Four long rods clamp the covers and tube of an air cylinder against its mounting flange. Design the rod; 1,200 are needed a year.

Heights are from the flange's mounting face, which lies flat on the machine:
- The flange is 19.05 mm thick and tapped 1/2-20 UNF right through. The rod must stay clear of the mounting face.
- The covers above have 13.5 mm holes, and the last plate has 13 mm.
- A 1/2-20 UNF nut, 11.1 mm high, seats at 215.9 mm. The rod should fill it completely.
- Each rod is tightened to 21.3 kN, and its pull can rise to 34 kN at 60 °C. The air's share of the load is 7.8 kN per rod, less than the clamping.
- The rods are exposed between the covers, indoors, in oil mist and dust.

The rod is a long bolt in steady tension. At 21.3 kN the thread's stress area of 103 mm² carries 206 MPa, and 330 MPa at 34 kN, which cold-drawn C45 takes without heat treatment.

It is 227.5 mm long. Set 2 mm short of the mounting face, it engages the flange over 17 mm and stands 2.5 mm past the nut. Locking compound in the flange's thread, cured before the nut is tightened, keeps the nut from screwing the rod further down. Both threads are cut 25.4 mm long, which covers the flange and the nut with some to spare. The shank stays at 12.7 mm and passes all the holes.

The rod is turned from bright bar. At 18 times its own diameter it would bend away from the tool, so the lower end has a 60° centre hole, 3 mm across, for the tailstock. Chamfers of 0.8 mm start the threads. Zinc plating protects the exposed length, and the threads are cut undersize to leave room for it.

The model, in CadQuery:

```python
"""Tie rod. z = 0 is its lower end, which sits 2 mm above the flange's mounting face."""

from math import radians, tan
import cadquery as cq

INCH = 25.4
TIE_D = 0.5 * INCH
TIE_L, TIE_CHAMFER = 227.5, 0.8
TIE_CENTRE_D, CENTRE_ANGLE = 3, 60  # centre hole in the lower end
TIE_CENTRE_L = TIE_CENTRE_D / 2 / tan(radians(CENTRE_ANGLE / 2))

centre_hole = cq.Workplane(obj=cq.Solid.makeCone(TIE_CENTRE_D / 2, 0, TIE_CENTRE_L))

tie_rod = (
    cq.Workplane("XY")
    .circle(TIE_D / 2)
    .extrude(TIE_L)
    .faces("<Z or >Z")
    .edges()
    .chamfer(TIE_CHAMFER)
    .cut(centre_hole)
)

result = tie_rod
```
